- The face of a grapple arm on which boulders lie; it also closes the arm's box.
- It rests on the edges of two flanks, 140 mm apart inside and 180 mm over their outer faces. Over the first 300 mm from the heel, a 12 mm doubler on the outside of each flank also meets it, which makes 204 mm there.
- From the heel, those edges run 116 mm straight, bend 98° at 470 mm radius, run 25 mm straight, bend 33° at 795 mm, and end with 80 mm straight. The boulder is on the hollow side.
- Six gripping bars, 200 mm long, 70 mm wide and 20 mm thick, are welded across it.
- A heel bar, 200 mm long, 65 mm wide and 25 mm thick, is welded across it 18 mm from the heel. It meets a stop on the hub when the arm is closed.
- At the far end it meets a cast point 170 mm wide.
- Worst load on the gripping bars: at 350 bar, the arm's cylinder closes it on a stone with 86 kN m. On the gripping bar nearest the hinge, 371 mm from it, that is about 232 kN, midway between the flanks. A whole boulder of 8,000 kg resting on this one arm gives 78.5 kN.
- Worst load at the heel: when the same 86 kN m close the arm on its stop, the heel bar takes about 580 kN, 148 mm below the hinge and at 25° to the plate.
- Constant scraping by wet, gritty stone.
- 200 a year.

This plate is worn by every stone, so it is 450 HB wear steel, 20 mm thick. A blank about 1,460 mm long is laser-cut and rolled to two radii, 450 and 775 mm on the hollow side, which brings its back onto the flanks' edges. The straights between and beside the bends keep the two rolling passes apart.

If 232 kN press on a gripping bar midway between flanks 140 mm apart, bar and plate bend together as a beam 70 mm wide and 40 mm deep, at about 435 MPa; the boulder's weight alone gives 147 MPa. This steel yields at about 1,100 MPa, which leaves thickness to wear away.

Of the stop's 580 kN, 245 kN press across the plate. Spread over the heel bar's 200 mm, they bend bar and plate, together at least 40 mm wide and 45 mm deep, at about 220 MPa between the flanks. The other 526 kN run along the plate; if only its first 116 mm pass them to the two flanks, they shear it at about 113 MPa.

The width is 230 mm. It stands 25 mm beyond each flank, and 13 mm beyond the doublers near the heel, which gives a corner for an outside fillet weld and shelters that weld from the stone. It also leaves 15 mm beyond each end of the bars. Over the last 80 mm the plate narrows to 180 mm, so that only a 5 mm step is left on each side of the cast point to catch on rock.

The model, in build123d:

```python
"""Inner plate. The origin lies on the arm's hinge axis, midway between the flanks, with z across the plate; the hollow face starts at the heel, at (44, -122)."""

import math
from build123d import *

TINE_W = 180
INNER_W, INNER_T = 230, 20
HEEL, HEEL_HEADING = (44, -122), -25
INNER_STEPS = [116, (450, 98), 25, (775, 33), 80]


def ray(length, angle):
    return Vector(length * math.cos(math.radians(angle)), length * math.sin(math.radians(angle)))


def walk(at, heading, steps):
    """The place and heading at the start of a course and after each of its steps."""
    stations = [(Vector(at), heading)]
    for step in steps:
        at, heading = stations[-1]
        if isinstance(step, tuple):
            radius, angle = step
            stations.append((at + ray(radius, heading - 90) + ray(radius, heading - angle + 90), heading - angle))
        else:
            stations.append((at + ray(step, heading), heading))
    return stations


def step_length(step):
    return step[0] * math.radians(step[1]) if isinstance(step, tuple) else step


def first_part(steps, length):
    """The steps that make up the first stretch of a course."""
    part = []
    for step in steps:
        if length <= step_length(step):
            return part + [(step[0], math.degrees(length / step[0])) if isinstance(step, tuple) else length]
        part.append(step)
        length -= step_length(step)
    return part


def draw_course(at, heading, steps, offset=0.0):
    """Draws a course, set off to its outer side, and gives its two ends."""
    points = [p + ray(offset, h + 90) for p, h in walk(at, heading, steps)]
    for a, b, step in zip(points, points[1:], steps):
        RadiusArc(a, b, step[0] + offset) if isinstance(step, tuple) else Line(a, b)
    return points[0], points[-1]


def on_inner_face(length):
    return walk(HEEL, HEEL_HEADING, first_part(INNER_STEPS, length))[-1]


INNER_L = sum(map(step_length, INNER_STEPS))
TINE_END, END_HEADING = on_inner_face(INNER_L)

taper = INNER_STEPS[-1]
with BuildPart() as plate:
    with BuildSketch():
        with BuildLine():
            face = draw_course(HEEL, HEEL_HEADING, INNER_STEPS)
            back = draw_course(HEEL, HEEL_HEADING, INNER_STEPS, INNER_T)
            Line(face[0], back[0])
            Line(face[1], back[1])
        make_face()
    extrude(amount=INNER_W / 2, both=True)
    with BuildSketch(Plane(TINE_END, x_dir=ray(1, END_HEADING), z_dir=ray(1, END_HEADING + 90))):
        Polygon((-taper, INNER_W / 2), (0, TINE_W / 2), (0, INNER_W / 2), align=None)
        mirror(about=Plane.XZ)
    extrude(amount=2 * INNER_T, both=True, mode=Mode.SUBTRACT)

result = plate.part
```
